- Holds the moving ends of hanging cable loops on a lift's carriage, which travels 600 mm up and down.
- The carriage plate is z = 0. It has M3 threads at y ±24, x = 0.
- Up to four cables, each 5 across, run along x at y -15, -7, 7 and 15, with their centres at z 28.
- A metal strip, 41 × 10 × 3, closes over them. One M3 screw at the middle holds it.
- The cables must neither slip nor be crushed. They pull with less than 5 N in all.
- Dry and indoors. Two per machine, 40 a year.

At 40 a year and under 5 N, a printed part is enough, and PETG is tough enough for the screws. It is printed standing on its foot, so the four grooves open upward and need no support.

The foot is 56 × 14 and 6 thick, with a 3.4 mm hole at each end. The body above it is 41 wide, which leaves the M3 cap heads 0.75 mm.

The grip comes from the height. Each groove is 5 wide with its round floor centred at z 28, and the top face is at 30.2. A 5 mm cable therefore stands 0.3 mm proud, and the strip squeezes it by that much before it meets the plastic. More tightening cannot crush the cable.

A 4 mm hole, 9 deep, takes a melted-in M3 insert, because this screw is undone whenever a cable is changed.

The part in FreeCAD (millimetres):

```python
"""Cable comb. The moving ends of four cable loops are clamped in it.

Drawn a quarter turn about z from the brief: the brief's y is x here, and the cables run along y.
"""

import FreeCAD as App
import Part
from FreeCAD import Vector

UP = Vector(0, 0, 1)
DOWN = Vector(0, 0, -1)
SIDES = (1, -1)
CLEAR = {3: 3.4, 4: 4.5, 5: 5.5, 6: 6.6, 8: 8.4}
LOOP_D = 5
LOOP_YS = (32, 40, 54, 62)
COMB_Y = 47
COMB_SCREW = 24
LOOP_GRIP = LOOP_D / 2 - 0.3


def oblong(u, v, radius, height):
    """A block on z = 0 with rounded upright edges."""
    block = Part.makeBox(u[1] - u[0], v[1] - v[0], height, Vector(u[0], v[0], 0))
    upright = [e for e in block.Edges if abs(e.Curve.Direction.z) > 0.9]
    return block.makeFillet(radius, upright)


def centred(size):
    return -size / 2, size / 2


def drill(points, d, depth, way=UP):
    return [Part.makeCylinder(d / 2, depth, Vector(*p), way) for p in points]


def slot(x, z, top, width, y, depth):
    """A round-bottomed slot along y, open at the top; z is the centre of its round."""
    r = width / 2
    left, right = Vector(x - r, y, z), Vector(x + r, y, z)
    top_left, top_right = Vector(x - r, y, top), Vector(x + r, y, top)
    wire = Part.Wire([
        Part.Arc(left, Vector(x, y, z - r), right).toShape(),
        Part.LineSegment(right, top_right).toShape(),
        Part.LineSegment(top_right, top_left).toShape(),
        Part.LineSegment(top_left, left).toShape(),
    ])
    return Part.Face(wire).extrude(Vector(0, depth, 0))


COMB_FOOT, COMB_LOOP = 6, 28
COMB_H = COMB_LOOP + LOOP_GRIP

foot = oblong(centred(2 * COMB_SCREW + 8), (-7, 7), 2, COMB_FOOT)
body = oblong(centred(2 * COMB_SCREW - 7), (-7, 7), 1, COMB_H)
comb = foot.fuse(body).removeSplitter()

cuts = [slot(y - COMB_Y, COMB_LOOP, COMB_H + LOOP_GRIP, LOOP_D, -7, 14) for y in LOOP_YS]
cuts += drill([(0, 0, COMB_H)], 4, 9, DOWN)  # for an M3 insert
cuts += drill([(s * COMB_SCREW, 0, 0) for s in SIDES], CLEAR[3], COMB_FOOT)

result = comb.cut(cuts).removeSplitter()
Part.show(result)
```
